This link keeps a lamp's elbow from turning as its lower arm swings, and it hides the lamp's cord. Origin at the lower pivot, x along the link, z along the pivot axis.

The pivots are 300 mm apart, equal to the front links within 0.5 mm. At each end the link lies between plates whose inner faces are 13 mm apart. Nylon bushes go in from both sides: each has a 1.5 mm pad against the plate and a 6.1 mm sleeve that reaches 4.9 mm in.

A flat cord, 5.8 x 3.6 mm, must enter round x 48 and leave round x 252, slanting through grommets that fit 16 x 7.8 mm slots with 3 mm corners.

The pull is up to about 220 N. At both ends of the travel the side that faces the front links is knocked against a stop. Bright finish, indoors, 20,000 a year.

A hollow link with flat sides suits both the bushes and the cord, so I cut it from square steel tube of the S355 grade. Between the plates, 13 mm less two pads leaves 10 mm, a stock size. The wall is 0.8 mm, which leaves 8.4 mm inside for the cord.

The tube is 312 mm long, 6 mm beyond each pivot. The pivot holes are 6.0 mm through both walls, so the 6.1 mm sleeves press in. They are drilled in one jig with the front links, which keeps the lengths equal. The smallest section is at these holes: 220 N on about 19 mm² is 12 MPa.

The sleeves fill the ends of the tube, so the cord has to come in beyond them. Both slots are milled in one side wall, square to the pivot axis. Knocks on the stops bend the link in the arm's plane, and there a side wall carries less than the front and rear walls. Polishing and chrome come last.

The model, in CadQuery:

```python
"""Rear bar."""

import cadquery as cq

BAR, BAR_END = 10, 6
BAR_WALL, BAR_CORNER = 0.8, 1
LOWER = 300
CORD_HOLE_AT = 48
CORD_SLOT = (16, 7.8, 3)
SLEEVE_D = 6

REAR_HOLES = (CORD_HOLE_AT, LOWER - CORD_HOLE_AT)  # in the side wall at -z, which knocks on the stops stress less


def rounded_bar(width, corner):
    """Solid square bar along x, BAR_END longer than the pivots at each end."""
    return (
        cq.Workplane("YZ", origin=(-BAR_END, 0, 0))
        .rect(width, width)
        .extrude(LOWER + 2 * BAR_END)
        .edges("|X")
        .fillet(corner)
    )


tube = rounded_bar(BAR, BAR_CORNER).cut(rounded_bar(BAR - 2 * BAR_WALL, BAR_CORNER - BAR_WALL))

sleeve_holes = (
    cq.Workplane("XY", origin=(0, 0, -BAR / 2))
    .pushPoints([(0, 0), (LOWER, 0)])
    .circle(SLEEVE_D / 2)
    .extrude(BAR)
)

slot_length, slot_width, slot_corner = CORD_SLOT
cord_hole = (
    cq.Workplane("XY", origin=(0, 0, -BAR / 2))
    .rect(slot_length, slot_width)
    .extrude(2 * BAR_WALL)
    .edges("|Z")
    .fillet(slot_corner)
)

result = tube.cut(sleeve_holes)
for x in REAR_HOLES:
    result = result.cut(cord_hole.translate((x, 0, 0)))
```
